Please design the lid of a small round sensor housing, 1,500 a year. Besides closing the housing, it has to form the upper edge of a slot all round, in which two switch clamps can be moved.

Datum: axis and the top of the housing's rim, z = 0, positive outward. The rim is 25 mm outside and 22 mm inside. The slot above it must be 2.4 mm high. Clamp blocks inside the slot lie between 7.5 and 11 mm radius, reach z = 4.4, and pull outward on rim and lid alike with M2 screws.

In the middle stands a post, 6.4 mm in diameter, with its top at z = 2.5 and a 2.5 mm hole for one 2.9 × 9.5 tapping screw (head 5.5 mm wide, 2.4 mm high). Round the post runs a wall, 12 mm inside, up to z = 2.

Nothing may stand above z = 8.5, screw head included. A reed switch and magnet are close by, so no iron.

The lid is both a closure and one lip of a T-slot, so its height and centring matter more than its strength. PBT-GF30, injection moulded, keeps its size in oily air and is non-magnetic.

A skirt 25 mm outside and 22 mm inside mirrors the housing's rim. Its edge stands at z = 2.4, which sets the slot. The ceiling inside is 2.8 mm higher, so the clamp blocks have 0.8 mm of room above them.

The clamps push the skirt outward, so the lid needs a firm centre. A boss of about 9.4 mm comes down over the post as a 6.6 mm socket, 1.5 mm deep. It fits inside the low wall with over 1 mm to spare. The lid seats on the post's top, not on the rim, and so the slot keeps its height however hard the screw is driven.

The screw head lies in a well 3.5 mm deep, 1.1 mm under the top. 1.5 mm of resin remains beneath it, and 8 mm of the screw goes into the post.

The model, in CadQuery:

```python
"""Switch cover. Its skirt and the rim of the housing (BARREL) are the two lips of the T-slot that runs all round.

Here z = 0 is the skirt's edge, 2.4 mm above the top of the rim. BARREL_H and POST_TOP, the tops of rim and post,
are counted from the housing's seat.
"""

import math
import cadquery as cq

EDGE = 0.3
MOULD_PLAY = 0.2
DRAFT, ROOT_R = 0.6, 0.5  # degrees of draft, and the radius in inside corners
SMALL_M = 3
CLEAR = {2: 2.2, 3: 3.4, 4: 4.3}  # ISO 273 clearance holes
BARREL_D, BARREL_H, RAIL_GAP, COVER_H, COVER_EDGE = 25, 22.5, 2.4, 5.1, 1
DECK_T = 1.6
RAIL_D = 22
POST_D = 6.4
POST_TOP = 25
COVER_T, COVER_WELL_D, COVER_WELL_DEPTH, COVER_SOCKET = 2.3, 6.2, 3.5, 1.5
SLOPE = math.tan(math.radians(DRAFT))


def revolved(points):
    """A half section of (radius, z) points, turned about z. A third number rounds that corner."""
    outline = [(r, z) for r, z, *_ in points]
    section = cq.Sketch().polygon(outline + outline[:1])
    for r, z, radius in (point for point in points if len(point) == 3):
        section = section.reset().vertices(cq.selectors.NearestToPointSelector((r, z, 0))).fillet(radius)
    return cq.Workplane("XZ").placeSketch(section.reset()).revolve(360, (0, 0, 0), (0, 1, 0))


seat, floor = POST_TOP - BARREL_H - RAIL_GAP, COVER_H - COVER_WELL_DEPTH
ceiling, foot, socket, boss = COVER_H - COVER_T, seat - COVER_SOCKET, (POST_D + MOULD_PLAY) / 2, COVER_WELL_D / 2 + DECK_T
cover = revolved([
    (BARREL_D / 2, 0), (BARREL_D / 2, ceiling), (BARREL_D / 2 - COVER_T * SLOPE, COVER_H, COVER_EDGE),
    (COVER_WELL_D / 2 + COVER_WELL_DEPTH * SLOPE, COVER_H), (COVER_WELL_D / 2, floor, EDGE), (CLEAR[SMALL_M] / 2, floor),
    (CLEAR[SMALL_M] / 2, seat), (socket, seat, EDGE), (socket, foot, EDGE), (boss - (ceiling - foot) * SLOPE, foot),
    (boss, ceiling, ROOT_R), (RAIL_D / 2, ceiling, ROOT_R), (RAIL_D / 2, 0),
])

result = cover
```
